This part carries a robot joint's motor magnets and drives its strain-wave reducer. It turns at 3,030 rpm with up to 2.8 N m, and takes the reducer's thrust both ways. Datum: end face of the reducer's output ring, z toward the motor, mm.

- Lip seals run on it: 26 bore from z = −4 to 0, and 30 bore from z = 27 to 32. Grease lies between them.
- The output flange's floor is at z = −4; stay clear of it.
- Wave generator: bore 29 with a flat 14.1 from the axis, z = 1 to 10.5, pressed on.
- Ball bearings 30 × 42 × 7 start at z = 34.5 and z = 69.
- Magnet ring: bore 51, bonded, z = 45.5 to 62.5.
- A hub of 29 bore is pressed on from z = 76 and has an inner lip at z = 88.5.
- A cable tube, 20 across, passes through the middle and turns only slowly.
- 400 a year.

Seal lips decide the material. At 30 mm and 3,030 rpm they rub at 4.8 m/s, so the tracks must be hard and smooth. I turn the shaft from 42CrMo4, harden it, and grind seats and tracks.

Diameters rise from both ends toward the middle, so every neighbour slides on without scraping a finished seat. From the front they are 26 for the seal, 29.02 for the wave generator, 29.95 for the second seal and 30.01 for the bearing. From the back they are 29.03 for the hub and 30.01 for the bearing. Shoulders of 32.5 mm stop both inner rings. The rear ring is held between its shoulder and the pressed hub, so that bearing takes the thrust both ways.

The second seal's track is thinner than the bearing's seat for the front bearing's sake. At 30.01 mm all the way from z = 10.5, that bearing would be pressed on 0.01 mm tight right across the track at z = 27 to 32, and a track scored lengthwise leaks grease. At 29.95 mm it slides over with 0.05 mm to spare, and the seal still fits, as it takes a shaft of 30 h11, down to 29.87 mm. From z = 33.5 to 34 a taper leads the bearing onto its seat.

The magnet ring is bonded on a 50.92 mm seat against a 53 mm collar. A milled flat keys the wave generator.

The bore is 23 mm, which leaves 1.5 mm round the cable tube and 1.5 mm of wall at the nose, where only a seal runs. At the wave generator, 2.8 N m causes about 1 MPa. The shaft ends at z = 88, 0.5 mm before the hub's lip.

The model, in OpenSCAD:

```openscad
// Shoulder rotor shaft. z = 0 is the joint's output seam, 2.5 mm from the brief's datum toward the motor: add 2.5 to get the brief's z.

$fn = 192;
eps = 0.01;

EDGE = 0.5;  // lead-in chamfer of turned edges
FINE = 0.02;  // off the shaft, at the wave generator's flat
BOND = 0.08;  // off the shaft, at bonded seats
PRESS = 0.02;  // half of it is the bearings' interference on their journals
SLIDE = 0.05;  // off the shaft, where the front bearing slides over the seal's track
SEAM = 0.5;
PILOT = 2;
WAVE_SPRING = 1.5;
BRAKE_FLANGE = 3;
BEARING_LIP = 1.5;
BRAKE_PILOT = 1.5;
// interference on the rotor shaft: the hub holds over 1 kN and 8 N m
HUB_GRIP = 0.03;
GENERATOR_GRIP = 0.02;

post_l = 22;
gear_l = [10.5, 18, 3];  // circular spline, bearing, hat flange
bearing = [30, 42, 7];  // bore, outside, width
nose_seal = [26, 34, 4];  // bore, outside, width
tail_bearing = [20, 27, 4];  // bore, outside, width; the cable tube runs in it
stator = [85, 63, 13, 5.5];  // outside, bore, stack, end winding
rotor_bore = 51;
shaft_bore = 23;

spline_z = -SEAM - PILOT;
ring_z = spline_z + gear_l[0] + 0.5;
hat_z = ring_z + gear_l[1];
plate_z = hat_z + gear_l[2];
front_z = plate_z + 1 + WAVE_SPRING;
stator_z = front_z + bearing[2] + 0.5 + stator[3];
wall_z = stator_z + stator[2] + stator[3] + 1.5;  // the motor cup's floor
rear_z = wall_z + BEARING_LIP;
hub_z = rear_z + bearing[2];
brake_z = hub_z + BRAKE_PILOT;
board_z = brake_z + BRAKE_FLANGE + post_l;
encoder_z = board_z - 10;
tail_z = encoder_z + 1 - tail_bearing[2];
seat_d = bearing[0] - 1;  // both ends of the rotor shaft
flat = seat_d / 2 - 0.4;

journal = bearing[0] + PRESS / 2;
shoulder = bearing[0] + 2.5;
seat = rotor_bore - BOND;
track = nose_seal[0];
nose = spline_z - nose_seal[2] + 0.7;
cam = spline_z + 1;
neck = ring_z - 0.5;
rotor = stator_z - 2;
tail = tail_z - 1.5;
front = front_z + bearing[2];
behind = rotor + stator[2] + 4;
cam_d = seat_d + GENERATOR_GRIP;
tail_d = seat_d + HUB_GRIP;
// the shaft seal's track, and where it starts to taper up to the front journal
slide = bearing[0] - SLIDE;
lead = front_z - 1;

// The section of a turned piece from [diameter, z] pairs, counterclockwise, with its square outer corners broken.
module half_section(points, edge = EDGE) {
    ring = [for (p = points) [p[0] / 2, p[1]]];
    n = len(ring);
    polygon([
        for (i = [0 : n - 1])
            let (
                p = ring[i],
                a = ring[(i + n - 1) % n] - p,
                b = ring[(i + 1) % n] - p,
                size = min(edge, norm(a) / 3, norm(b) / 3),
                corner = p[0] > 0 && cross(b / norm(b), a / norm(a)) > 0.99
            )
            each (corner ? [p + a / norm(a) * size, p + b / norm(b) * size] : [p])
    ]);
}

difference() {
    rotate_extrude()
        half_section([
            [shaft_bore, nose], [track, nose], [track, cam],
            [cam_d, cam], [cam_d, neck],
            [slide, neck], [slide, lead],
            [journal, lead + EDGE], [journal, front],
            [shoulder, front], [shoulder, rotor - 1.5],
            [rotor_bore + 2, rotor - 1.5], [rotor_bore + 2, rotor],
            [seat, rotor], [seat, behind],
            [shoulder, behind], [shoulder, rear_z],
            [journal, rear_z], [journal, hub_z - 0.3],
            [tail_d, hub_z - 0.3], [tail_d, tail],
            [shaft_bore, tail]
        ], edge = 0.3);

    // the wave generator's flat
    translate([flat - FINE, -seat_d / 2, neck])
        mirror([0, 0, 1])
            cube([3, seat_d, neck - cam + eps]);
}
```
